Two such rails carry the rollers of a bed for heavy bar trays. Datum: the rail's middle and underside.

- Six rollers, 1,143 mm apart and centred on the rail, bolt on with M12 at 70.5 mm up. They are 89 mm in diameter, with flanges of 115 mm.
- Legs support it at ±900 and ±2,700 mm.
- A chain cover is screwed to the outer face with M6, 105 mm up, at ±300, ±1,400 and ±2,500 mm.
- Two sensors sit low inside near one end, 2,976 and 2,790 mm from the middle. Their M4 screws are 22 mm apart along the rail, 70 mm in from the outer face.
- Load: up to 8 kN at one roller, if a tray isn't flat.
- Stock comes in 6 m lengths. 48 a year.

The outer rollers are 5,715 mm apart, so a whole 6 m bar carries them all without a splice.

An angle of 120 × 80 × 8 mm suits the fittings. The tall leg takes roller bolts and cover screws. The 80 mm leg points inward at the bottom, stands on the legs and carries the sensors. Its top is 5 mm below the roller flanges.

The worst roller sits almost midway between two legs. There 8 kN gives 3.6 kN m, about 138 N/mm² at the bolt hole, so S235 is enough.

Roller holes are 13 mm clear; the cover and sensor holes are tapped. I repeat the sensor holes at the other end. That costs four more holes, and one rail then serves either side of a bed.

CAD program (build123d, mm):

```python
"""Bed rail, along z about its middle; y is up from its underside, and x points inward from its outer face."""

from collections import namedtuple
from build123d import *

X, Y, Z = Vector(1, 0, 0), Vector(0, 1, 0), Vector(0, 0, 1)
SIDES = (-1, 1)  # toward the rail's two ends
ON_BASE = (Align.CENTER, Align.CENTER, Align.MIN)
Section = namedtuple("Section", "type w h wall r", defaults=(0, 0, 0))
Drilled = namedtuple("Drilled", "at along d depth kind pitch", defaults=("clear", 0))  # kind: clear, tap, blind tap or ream
Chain = namedtuple("Chain", "pitch roller inner plate_t plate_h pin teeth tooth_w")
LENGTH = 7000
TRAY_L = 6360
SENSOR_LENS = 12
SENSOR_BOLTS = (-11, 11)
BED_Z, BED_X = 380, -865  # the rollers' tops above the floor, and the bed's middle in the machine's own axes
BED_BUFFER_H = 12
BED_BUFFER_GAP = 8
BED_RAIL, BED_RAIL_L, BED_RAIL_Z = Section("angle", 80, 120, 8), 6000, BED_Z - 115
BED_START = (LENGTH - TRAY_L) / 2 - BED_BUFFER_GAP - BED_BUFFER_H
BED_Y = BED_START + BED_RAIL_L / 2
BED_CHAIN = Chain(12.7, 8.51, 7.75, 1.6, 11.8, 4.45, 16, 7)  # ISO 606 08B-1
ROLLER_D = 89
ROLLER_L = 1070
ROLLER_PITCH = 90 * BED_CHAIN.pitch
ROLLER_Y = [BED_Y + ROLLER_PITCH * (k - 2.5) for k in range(6)]
ROLLER_Z, BED_HALF = BED_Z - ROLLER_D / 2, ROLLER_L / 2 + BED_RAIL.wall
BED_SENSOR_X, BED_SENSOR_Y = -380, (324, 510)  # under a tray's edge: arrived, and slow down
COVER_BOLTS = (300, 1400, 2500)
COVER_BOLT_Z = BED_Z - 10


def at(point, z=Z, x=None):
    """The place at point whose z and x point those ways."""
    return Plane(point, x_dir=x, z_dir=z).location


def profile(s):
    """The section of a stock bar."""
    with BuildSketch() as section:
        if s.type == "box":
            RectangleRounded(s.w, s.h, s.r)
            RectangleRounded(s.w - 2 * s.wall, s.h - 2 * s.wall, s.r - s.wall, mode=Mode.SUBTRACT)
        elif s.type == "channel":
            Rectangle(s.w, s.h, align=(Align.CENTER, Align.MIN))
            with Locations((0, s.wall)):
                Rectangle(s.w - 2 * s.wall, s.h, align=(Align.CENTER, Align.MIN), mode=Mode.SUBTRACT)
        elif s.type == "angle":
            Rectangle(s.w, s.wall, align=Align.MIN)
            Rectangle(s.wall, s.h, align=Align.MIN)
        elif s.type == "rect":
            Rectangle(s.w, s.h)
        else:
            Circle(s.w / 2)
            if s.type == "tube":
                Circle(s.w / 2 - s.wall, mode=Mode.SUBTRACT)
    return section.sketch


def drum(start, way, d, length, mode=Mode.ADD):
    with Locations(at(start, way)):
        Cylinder(d / 2, length, align=ON_BASE, mode=mode)


def drill(holes):
    for hole in holes:
        drum(hole.at, hole.along, hole.d, hole.depth, Mode.SUBTRACT)


BED_RAIL_HOLES = [Drilled((0, ROLLER_Z - BED_RAIL_Z, y - BED_Y), X, 13, BED_RAIL.wall) for y in ROLLER_Y]  # alike at both ends, so that it serves either side
BED_RAIL_HOLES += [Drilled((0, COVER_BOLT_Z - BED_RAIL_Z, end * y), X, 6, BED_RAIL.wall, "tap") for end in SIDES for y in COVER_BOLTS]
BED_RAIL_HOLES += [Drilled((BED_X + BED_HALF - BED_SENSOR_X + SENSOR_LENS, 0, end * (y + dy - BED_Y)), Y, 4, BED_RAIL.wall, "tap") for end in SIDES for y in BED_SENSOR_Y for dy in SENSOR_BOLTS]
section = BED_RAIL
start = -BED_RAIL_L / 2
end = BED_RAIL_L / 2
holes = BED_RAIL_HOLES

with BuildPart() as part:
    extrude(Pos(0, 0, start) * profile(section), amount=end - start)
    drill(holes)

result = part.part
```
